Sheets like this make up the 56 mm long iron core of a servo motor's stator, at 192,000 a year. An eight-pole rotor, 57 mm across, turns inside at up to 4,500 rpm with 0.5 mm of running gap. Outside is a stainless shell with a 100 mm bore, which runs about 90 K above room temperature and must keep its grip on the core. The core carries twelve coils, each of 186 turns of 0.45 mm wire, placed by a needle that needs a 1.8 mm lane. Insulators on both ends locate by four 1.8 mm pegs, 90 degrees apart at 46.6 mm from the axis.

Eight poles at 75 turns a second give 300 Hz in the iron, so I take thin, low-loss sheet: M270-35A, 0.35 mm. The yearly number pays for a progressive die. The bonded stack is then ground outside.

There are twelve slots, and so one coil to a tooth. The teeth are 9 mm wide and parallel. Each sends half its flux either way round the ring, so the ring needs at least 4.5 mm; it has 5.5 mm at its thinnest, behind the slots, once the stack is ground. The slot mouths are 3.5 mm wide, which lets the needle through with a liner in place.

The bore is 58 mm for the running gap. The outside is cut at 100.29 mm, and the stack is ground to 100.09 mm: the hot shell outgrows the core by about 0.04 mm, and 0.05 mm of grip is left. A sheet cut at 100.09 mm would have nothing to spare for grinding: with the same 0.2 mm taken off, the core would be 99.89 mm and sit loose in the shell. The peg holes are 2 mm and lie behind the middles of four teeth, where the flux divides and a hole costs least.

CAD program (build123d, mm):

```python
"""Stator lamination."""

import math
from build123d import *

SHRINK = 0.09  # the hot shell outgrows the stator by 0.04
GRIND = 0.2  # on the diameter, ground off the bonded stack
PEG_PLAY = 0.2
SLOTS, STATOR_D, STATOR_BORE = 12, 100, 58
SHEET = 0.35
TOOTH_W, SHOE, YOKE, SLOT_MOUTH, SLOT_CORNER = 9, 30.5, 43, 3.5, 0.6  # shoe and yoke faces from the axis
LINER_LIP = 2.3
PEG_D = 1.8
PEG_R = 46.6
PEGS = 4


def R(size):
    """A rounded corner."""
    return ("R", size)


def polar(radius, angle):
    return (radius * math.cos(math.radians(angle)), radius * math.sin(math.radians(angle)))


def turned(point, angle):
    point = Vector(point).rotate(Axis.Z, angle)
    return (point.X, point.Y)


def outline(corners, plane=Plane.XY):
    """A face through corners (x, y) or (x, y, R(..))."""
    with BuildSketch(plane) as sketch:
        Polygon(*[c[:2] for c in corners], align=None)
        for x, y, (kind, size) in [c for c in corners if len(c) == 3]:
            corner = sketch.vertices().sort_by_distance((x, y, 0))[0]
            (fillet if kind == "R" else chamfer)(corner, size)
    return sketch.sketch


HALF_SLOT = 180 / SLOTS


def beside_tooth(along, across):
    """A point given along and across a tooth, as seen from the next slot's centre line, which is the x axis."""
    return turned((along, across), -HALF_SLOT)


def slot_edge(along, gap):
    """How far from the tooth's middle a line lies that keeps half the gap from the slot's centre line."""
    return along * math.tan(math.radians(HALF_SLOT)) - gap / 2 / math.cos(math.radians(HALF_SLOT))


def both_sides(corners):
    """Corners up to the x axis, followed by their mirror image."""
    return [*corners, *[(x, -y, *rest) for x, y, *rest in corners[-2::-1]]]


def slot_wall(inset):
    """Round the slot from one shoe to the other, inset from the iron."""
    corner = R(SLOT_CORNER - inset)
    return both_sides([beside_tooth(SHOE + inset, TOOTH_W / 2 + LINER_LIP), (*beside_tooth(SHOE + inset, TOOTH_W / 2 + inset), corner),
                       (*beside_tooth(YOKE - inset, TOOTH_W / 2 + inset), corner), ((YOKE - inset) / math.cos(math.radians(HALF_SLOT)), 0, corner)])


SHOE_TIP = beside_tooth(SHOE, slot_edge(SHOE, SLOT_MOUTH))
SLOT = both_sides([(STATOR_BORE / 2 - 2, SHOE_TIP[1]), SHOE_TIP, *slot_wall(0)[1:4]])


def slotted_ring(outside, bore):
    with BuildSketch() as sketch:
        Circle(outside / 2)
        Circle(bore / 2, mode=Mode.SUBTRACT)
        with PolarLocations(0, SLOTS, HALF_SLOT):
            add(outline(SLOT), mode=Mode.SUBTRACT)
    return sketch.sketch


STACK_HOLES = [polar(PEG_R, k * 360 / PEGS) for k in range(PEGS)]

with BuildPart() as lamination:
    with BuildSketch():
        add(slotted_ring(STATOR_D + SHRINK + GRIND, STATOR_BORE))
        with Locations(*STACK_HOLES):
            Circle((PEG_D + PEG_PLAY) / 2, mode=Mode.SUBTRACT)
    extrude(amount=SHEET)

result = lamination.part
```
